- Job: the coloured skirt of a small toy robot, clamped between floor plate and torso by screws that pass inside it. It is seen from all round.
- Datum: ground z = 0, robot's middle, front at −y; mm.
- Floor plate: top face z 4, with a locating lip of radius 26.8, 1.2 high. The lip is left out at the front for x within ±5.5, and along both flanks from y −10.6 to 22.6.
- Torso edge: ellipse of half axes 30.3 (x) and 30.5 (y), wall 1.4. It lies at z 15.4 at y 0 and rises 8° forward and 1° rearward. At the front it is level at z 17.4 for x within ±8, then climbs at 32°.
- Flanks swell round (y 0, z 20.2): x 31 at radius 2.4, 30.6 at 11.5, 26.2 at 16, 20.5 at 19.3.
- Side pods: stubs 9.9 wide, from z 13.2 up, at x ±30. A hook pulls outward on the skirt with 15 N.
- Tyres: 17.5 × 2.4 at x ±22, y 6, z 8.5.
- Roller pin: 1.5 × 8 along x at y −20.5, z 3.2, in slots open at the top; keep it down.
- 200,000 a year.

The skirt has to locate the torso, hold down a pin and look clean, so it is one ABS moulding with a 1.4 mm wall. It widens from radius 28.4 at the bottom to about 31 at the belt, which gives the outside its draft.

Four ribs rise to z 20 inside the torso's wall and centre it without screws of their own. At the front two fingers, 1.2 mm thick, lie 0.05 mm above the roller's pin and close its slots. Sloping gussets carry their load into the front wall.

The ribs and the gussets are 0.9 mm thick at the foot, which is under two thirds of the wall. At the wall's own 1.4 mm they would leave sink marks on the outside. Draft thins the ribs to 0.6 mm at the top, which will do, since they only centre the torso and the screws clamp it.

Notches 10.2 mm wide take the pods' stubs, with a chamfer that leads the lower hook in. The inner edge is cut away where the tyres turn.

A bevel fades out along the front of the belt, and three ovals 0.5 mm deep decorate it. The ovals face forward, across the draw, so they cost the mould one slide.

CAD program (build123d, mm):

```python
"""Base."""

import math
from build123d import *

FRONT, REAR = -1, 1
DRAFT, LEAST_DRAFT = 0.7, 0.55  # degrees
GAP = 0.1  # a side between mouldings that nest, and on the diameter of glued seats
RIB = 1.2
BELT_Z, BELT_X, BELT_Y = 15.4, 30.3, 30.5
COLLAR_Z, COLLAR_X, COLLAR_Y = 55, 19.9, 13.8
TORSO_WALL = 1.4
BELT_RISE = {FRONT: 8, REAR: 1}  # degrees
NOTCH_X, NOTCH_Z, NOTCH_SLOPE = 8, 17.4, 32
HUMP_Z, HUMP = 20.2, [(31, 2.4), (30.6, 11.5), (26.2, 16), (20.5, 19.3)]  # x and radius
BASE_ROWS = [(4, 28.4, 28.6), (6.4, 29.5, 30), (9.2, 30.1, 30.7), (12, 30.4, 31), (15, 30.5, 31.15), (18, 30.6, 31.25), (21, 30.7, 31.35)]  # z, half width, front
BASE_WALL = 1.4
RIB_FOOT = 0.9  # of the tabs and gussets: under two thirds of the wall, so that no sink marks show
BASE_Z, BASE_R = BASE_ROWS[0][:2]
BEVEL, BEVEL_X = 3.2, 24  # the slope that fades out along the belt
TAB_TURNS, TAB_TOP = (45, 150), 20  # degrees from the front
OVALS, OVAL_DEEP = [(0, 8.1, 5.4, 6.6), (-8.3, 7.6, 3.9, 5.7), (8.3, 7.6, 3.9, 5.7)], 0.5  # x, z, width, height
ROLLER_Y = -20.5
ROLLER_W = 3.8
LUG_W = 2.9
GUSSET_TOP = 13
POD_Z = 18.2
STUB = 10
STUB_TOP = 3
HOOK_L = 1.6
CRUSH = 0.03
HOOKS = [(0, STUB / 2, 5.6), (180, STUB / 2, 5.6), (90, STUB_TOP, 4.4), (270, STUB / 2, 4.4)]  # way, root and width; the last one catches the base
TYRE_X, TYRE_W = 22, 2.4
AXLE_Y = 6  # 4 behind the centre of mass, so that the roller stays down
TYRE_D = 17
STRETCH = 0.6
TYRE_SLOT = (TYRE_W + 1.7, TYRE_D + STRETCH - 1.2)  # in the floor; on its hub the tyre grows by its stretch
AXLE_Z = TYRE_D / 2
FAR = 60


def tan(degrees):
    return math.tan(math.radians(degrees))


def both(points):
    """Each point and its mirror image in x."""
    return [(s * p[0], *p[1:]) for p in points for s in (1, -1)]


def before(plane, depth, lean=0):
    """What lies short of that depth behind a plane, whose face leans by so many degrees toward the plane's x."""
    return plane.offset(depth).location * Rot(0, lean, 0) * Solid.make_box(2 * FAR, 2 * FAR, 12, Plane((-FAR, -FAR, -12)))


def post(d, length, plane, draft=DRAFT):
    """A round post or hole that is d across on the plane and grows along its normal by the draft."""
    return Solid.make_cone(d / 2, d / 2 + length * tan(draft), length, plane) if draft else Solid.make_cylinder(d / 2, length, plane)


def turned(*runs, axis=Axis.Z, angle=360):
    """A body of revolution about z from (radius, z), or about x from (x, radius). A point is a corner, a list of points a smooth curve."""
    place = lambda p: Vector(0, *p) if axis == Axis.Z else Vector(*p, 0)
    runs = [[place(p) for p in (run if isinstance(run, list) else [run])] for run in runs]
    lines = [Edge.make_line(a[-1], b[0]) for a, b in zip(runs, runs[1:] + runs[:1]) if a[-1] != b[0]]
    return Solid.revolve(Face(Wire(lines + [Edge.make_spline(run) for run in runs if len(run) > 1])), angle, axis)


def oval(z, wide, deep, side, full=2):
    """A level superellipse; deep is its depth on that side, and it closes on the other."""
    points = []
    for k in range(24):
        c, s = math.sin(k * math.pi / 12), -side * math.cos(k * math.pi / 12)
        r = (abs(c) ** full + abs(s) ** full) ** (-1 / full)
        points.append(Vector(wide * r * c, deep * r * s, z))
    return Wire([Edge.make_spline(points, periodic=True, parameters=list(range(25)))])


def plug(rims, inside, outside):
    """A solid between two apexes through closed rims, each a list of runs of points."""
    wires = [Wire([Edge.make_spline(run[:-1] + after[:1], parameters=list(range(len(run)))) for run, after in zip(runs, runs[1:] + runs[:1])]) for runs in rims]
    return Solid.make_loft([Vertex(*inside), *wires, Vertex(*outside)], ruled=True)


def torso_radii(z, level):
    high = COLLAR_Z - BELT_Z
    u = (z - BELT_Z) / high
    return [belt - (belt - collar) * u * u + level * math.hypot(1, 2 * (belt - collar) * u / high) for belt, collar in ((BELT_X, COLLAR_X), (BELT_Y, COLLAR_Y))]


def on_torso(x, z, level, side=FRONT):
    wide, deep = torso_radii(z, level)
    return Vector(x, side * deep * math.sqrt(1 - (x / wide) ** 2), z)


def humps(wall):
    """The swellings behind the pods."""
    cap, *flank = [(x - wall, r - wall * (k > 0) / 2.5) for k, (x, r) in enumerate(HUMP)]
    hump = turned((cap[0], 0), cap, flank, (10, flank[-1][1]), (10, 0), axis=Axis.X).rotate(Axis.X, -90).translate((0, 0, HUMP_Z))
    return [hump, hump.rotate(Axis.Z, 180)]


def flank_x(y, z, wall=0):
    """Where a hump's shallow cap lies, at that place from the pod's centre."""
    (top, flat), (rim, r) = HUMP[:2]
    return top - wall - (top - rim) * max(math.hypot(y, POD_Z + z - HUMP_Z) - flat, 0) / (r - wall / 2.5 - flat)


def hook_top(turn, root, wide):
    """A hook's face bites the inside of the wall with one corner."""
    corners = [Vector(root + HOOK_L, way * wide / 2).rotate(Axis.Z, turn) for way in (1, -1)]
    return min(flank_x(corner.X, corner.Y, TORSO_WALL) for corner in corners) + CRUSH


def belt_z(x):
    """The height of the belt's front edge."""
    return min(BELT_Z - on_torso(x, NOTCH_Z, 0).Y * tan(BELT_RISE[FRONT]), NOTCH_Z + max(abs(x) - NOTCH_X, 0) * tan(NOTCH_SLOPE))


def below_belt():
    with BuildPart() as below:
        with BuildSketch(Plane.YZ):
            Polygon((-40, 0), (40, 0), (40, BELT_Z + 40 * tan(BELT_RISE[REAR])), (0, BELT_Z), (-40, BELT_Z + 40 * tan(BELT_RISE[FRONT])), align=None)
        extrude(amount=40, both=True)
        with BuildSketch(Plane.XZ):
            wide = NOTCH_X + 5 / tan(NOTCH_SLOPE)
            Polygon((-NOTCH_X, NOTCH_Z), (NOTCH_X, NOTCH_Z), (wide, NOTCH_Z + 5), (-wide, NOTCH_Z + 5), align=None)
        extrude(amount=41, mode=Mode.SUBTRACT)
    return below.part


def base_skin(level):
    """The base stands a little proud of the torso at the front."""
    rows = [(BASE_Z - 1, BASE_R - 0.5, BASE_R - 0.5), *BASE_ROWS]
    return Solid.make_loft([oval(z, wide + level, (wide + front) / 2 + level, FRONT).translate((0, (wide - front) / 2, 0)) for z, wide, front in rows])


def bevel():
    corner = NOTCH_X + (belt_z(NOTCH_X + 3.2) - NOTCH_Z) / tan(NOTCH_SLOPE)
    stops, rims = [-BEVEL_X, -corner, -NOTCH_X, NOTCH_X, corner, BEVEL_X], []
    for level, drop in ((-0.1, 0), (1.2, BEVEL)):
        spot = lambda x, z: Vector(x, on_torso(x, NOTCH_Z, 0).Y, 0) * (1 + level / BELT_Y) + Vector(0, 0, z)
        edge = lambda x: spot(x, belt_z(x) + 0.2 - drop * min(1, (BEVEL_X - 1 - abs(x)) / (BEVEL_X - 1 - corner)))
        runs = [[edge(a + (b - a) * k / 4) for k in range(5)] for a, b in zip(stops, stops[1:])]
        top = [spot(BEVEL_X * math.cos(k * math.pi / 8), belt_z(BEVEL_X) + 0.2 + 7 * math.sin(k * math.pi / 8)) for k in range(9)]
        rims.append([*runs, [runs[-1][-1], *top[1:]]])
    return plug(rims, (0, -5, 24), (0, -2 * FAR, 16))


def tyre_slots():
    """Through the floor, and through the inner edge of the base where it overhangs them."""
    with BuildSketch() as slots:
        with Locations(*both([(TYRE_X - 0.35, AXLE_Y)])):
            RectangleRounded(*TYRE_SLOT, 1)
    return slots.sketch


with BuildPart() as tabs:  # they locate the torso
    with BuildSketch(Plane.XY.offset(BASE_Z - 0.5)):
        with Locations(*[Rot(0, 0, s * turn - 90) * Pos(BASE_R - BASE_WALL - 0.1, 0) for turn in TAB_TURNS for s in (1, -1)]):
            Rectangle(4, RIB_FOOT, align=(Align.MIN, Align.CENTER))
    extrude(amount=TAB_TOP - BASE_Z + 0.5, taper=LEAST_DRAFT)
fingers = both([(ROLLER_W / 2 + 0.4 + LUG_W / 2, ROLLER_Y + 2)])
with BuildPart() as gussets:  # they carry the roller's load into the front wall
    with BuildSketch(Plane.XY.offset(BASE_Z)):
        with Locations(*fingers):
            Rectangle(RIB_FOOT, 14, align=(Align.CENTER, Align.MAX))
    extrude(amount=GUSSET_TOP - BASE_Z, taper=LEAST_DRAFT)
    split(bisect_by=Plane((0, ROLLER_Y + 1.5, BASE_Z + RIB), z_dir=(0, GUSSET_TOP - BASE_Z - RIB, ROLLER_Y + BELT_Y + 2)), keep=Keep.BOTTOM)
with BuildPart() as room:
    add(base_skin(-BASE_WALL))
    add(humps(TORSO_WALL))
    add([tabs.part, gussets.part], mode=Mode.SUBTRACT)
    # fingers that keep the roller's pin in its seat
    with Locations(*[(x, y, BASE_Z - 2) for x, y in fingers]):
        Box(LUG_W, 12, 2 + RIB, align=(Align.CENTER, Align.MAX, Align.MIN), mode=Mode.SUBTRACT)
with BuildPart() as base:
    add(base_skin(0))
    add(humps(0))
    add(below_belt(), mode=Mode.INTERSECT)
    add([bevel(), before(Plane.XY, BASE_Z)], mode=Mode.SUBTRACT)
    for x, z, wide, high in OVALS:
        with BuildSketch(Plane((x, -math.sqrt(BELT_Y**2 - x * x), z), x_dir=(BELT_Y, x, 0), z_dir=(x, -BELT_Y, -0.22 * BELT_Y)).offset(-1.4)):
            SlotOverall(high - 1.4, wide - 1.4, rotation=90)
        add(extrude(amount=2.5, taper=-28, mode=Mode.PRIVATE) - base_skin(-OVAL_DEEP), mode=Mode.SUBTRACT)
    add(room.part, mode=Mode.SUBTRACT)
    extrude(tyre_slots(), amount=AXLE_Z, mode=Mode.SUBTRACT)
    add(tabs.part & post(2 * (BELT_X - TORSO_WALL - 2 * GAP), 10, Plane.XY.offset(BELT_Z - 1), -DRAFT))
    # notches for the pods' stubs, with a lead-in for the lower hook
    with Locations(*both([(BELT_X, 0, POD_Z)])):
        Box(6, STUB + 2 * GAP, STUB, mode=Mode.SUBTRACT)
    with Locations(*both([(hook_top(*HOOKS[-1]) - GAP, 0, POD_Z - STUB / 2)])):
        Box(0.9, HOOKS[-1][2] + 1, 0.9, rotation=(0, 45, 0), mode=Mode.SUBTRACT)

result = base.part
```
